The lower shoe of a stamping die stands on three supports, with two channels between them for trays. This is the middle support. From the tool's centre, x runs with the strip and y across it.

- The outer supports are 39 mm high, with inner faces at x = ±114 mm. The shoe is 500 mm long in y.
- Each channel takes a tray 80 mm wide and 35 mm high, slid in from the front.
- Keep clear of the shoe's slug opening, which ends at x = -37, and its flange opening, which starts at x = 26.
- After a misfeed, 9 mm slugs drop through 15 mm holes at (0, ±35). They must reach the left channel (-x), never the right.
- The shoe has M12 threads at (0, ±132). The underside rests on the press's flat bolster.
- Load: at most the tool's whole 276 kN, under working plates 305 mm long.
- Oily surroundings; 20 a year.

The support has to carry the shoe and also steer stray slugs to one side. A bar 46 mm wide leaves channels of 91 mm for the 80 mm trays and stays 3 mm clear of the flange opening.

Two chutes, 18 mm wide, are milled at 45 degrees under the slug holes. Each starts at x = 9, just past the 15 mm hole's edge, and leaves the left face 7 mm above the bolster. The right face stays closed, so no slug can reach the flanges. The tray's side stands 28 mm above the chutes' lower ends, so the slugs land beside the tray and need sweeping out. A tray pushed against the bar holds them in the chutes until it is drawn out, so it must stand against the outer support: the 11 mm then left at the bar lets the 9 mm slugs fall into the channel.

Under the working plates, 46 x 305 mm less chutes and screw holes leaves about 12,600 mm². 276,000 / 12,600 = 22 MPa, which is low for mild steel S235.

The bar is sawn, milled and drilled, then ground to 39 mm together with the outer supports, so that all three carry. Counterbores 14 mm deep keep the 12 mm screw heads off the bolster.

CAD program (FreeCAD, mm):

```python
"""Lower middle parallel."""

import FreeCAD as App
import Part
from FreeCAD import Vector


def two(x, y):
    return [(x, -y), (x, y)]


CLEAR = {8: 9, 10: 11, 12: 13.5}
CBORE = {8: 15, 10: 18, 12: 20}
CBORE_DEPTH = 14
BREAK = 0.5  # chamfer on the upright corners
FLANGE_HOLE_Y = 35
PILOT_PLACES = two(0, FLANGE_HOLE_Y)  # the shoe's 15 mm slug holes, over this support
SHOE_L = 500
PARALLEL_H = 39
LOWER_PARALLEL_W = 46
MIDDLE_SCREWS = two(0, 132)
CHUTE_W, CHUTE_X, CHUTE_SLOPE = 18, 9, 45  # from under the slug holes into the left channel


def slab(width, length, thickness, corner):
    """A plate on z = 0 with its upright corners broken."""
    body = Part.makeBox(width, length, thickness, Vector(-width / 2, -length / 2, 0))
    upright = [e for e in body.Edges if e.BoundBox.ZLength > thickness / 2]
    return body.makeChamfer(corner, upright)


def holes(places, d, depth):
    """Cutters going up from the underside (z = 0)."""
    return [Part.makeCylinder(d / 2, depth + 1, Vector(x, y, -1)) for x, y in places]


def counterbored(places, m):
    return holes(places, CLEAR[m], PARALLEL_H + 1) + holes(places, CBORE[m], CBORE_DEPTH)


def chute(y):
    room = Part.makeBox(3 * LOWER_PARALLEL_W, CHUTE_W, PARALLEL_H,
                        Vector(-1.5 * LOWER_PARALLEL_W, -CHUTE_W / 2, 0))
    room.Placement = App.Placement(Vector(CHUTE_X, y, PARALLEL_H),
                                   App.Rotation(Vector(0, 1, 0), -CHUTE_SLOPE))
    return room


parallel = slab(LOWER_PARALLEL_W, SHOE_L, PARALLEL_H, BREAK)
for cutter in counterbored(MIDDLE_SCREWS, 12) + [chute(y) for _, y in PILOT_PLACES]:
    parallel = parallel.cut(cutter)

result = parallel.removeSplitter()
Part.show(result)
```
